Two batteries lie side by side on a drone's metal deck, held down by straps. Put something under each end of each battery that keeps it from sliding and chafing.

Measure from the deck's centre, x along the batteries. Each is 184 × 71 mm and 1.65 kg, with its middle line at y 41.5 or -41.5. A round hatch, 136 mm across, is open in the middle of the deck. Strap slots begin at y 76, and a 12 mm divider stands between the batteries, with end stops at x 92.5.

With the batteries off, a key must pass a 7 mm hole in the deck at x 74.2, y 36.1, or its mirror image, under two of the four places. One shape for all four, please. A hard landing presses each with 25 N. 800 a year.

Grip and a soft seat call for rubber, and a flat shape calls for sheet: 1.5 mm EPDM, laser-cut and stuck to the deck.

Each pad runs from x 44 to 90 and from y 8 to 75. That is 2 mm inside the battery's sides and end, so it stays clear of divider, end stop and strap slot. The corner toward the hatch is cut on a 69 mm radius, 1 mm back from the opening's edge, so no rubber hangs into it. More than 2,000 mm² remain, and 25 N is a pressure of about 0.01 MPa.

A 7 mm hole lets the key through. Sheet has no right or wrong side, so the same pad turned over serves the mirrored places. In two of the four the hole is idle, which costs less than a second part. Corners are rounded to 3 mm against peeling.

CAD program (build123d, mm):

```python
"""Battery pad. One under each end of a pack, beside the hatch. Origin at the deck's centre, on its top face."""

import math
from build123d import *

HATCH_D = 136
PACK_L = 184
PACK_W = 71
PACK_GAP = 12
PAD_T, PAD_FROM = 1.5, 44
PACK_ASIDE = (PACK_GAP + PACK_W) / 2
KEY_HOLE = 7
ESC_R = 107
ESC_ASIDE = 27
ESC_SCREW = 29


def sin(degrees):
    return math.sin(math.radians(degrees))


def cos(degrees):
    return math.cos(math.radians(degrees))


def turned(x, y, degrees):
    return x * cos(degrees) - y * sin(degrees), x * sin(degrees) + y * cos(degrees)


with BuildPart() as pad:
    with BuildSketch() as outline:
        with Locations((PAD_FROM, PACK_ASIDE)):
            Rectangle(PACK_L / 2 - PAD_FROM - 2, PACK_W - 4, align=(Align.MIN, Align.CENTER))
        Circle(HATCH_D / 2 + 1, mode=Mode.SUBTRACT)
        fillet(outline.vertices(), 3)
        with Locations(turned(ESC_R - ESC_SCREW, -ESC_ASIDE, 45)):
            Circle(KEY_HOLE / 2, mode=Mode.SUBTRACT)
    extrude(amount=PAD_T)

result = pad.part
```
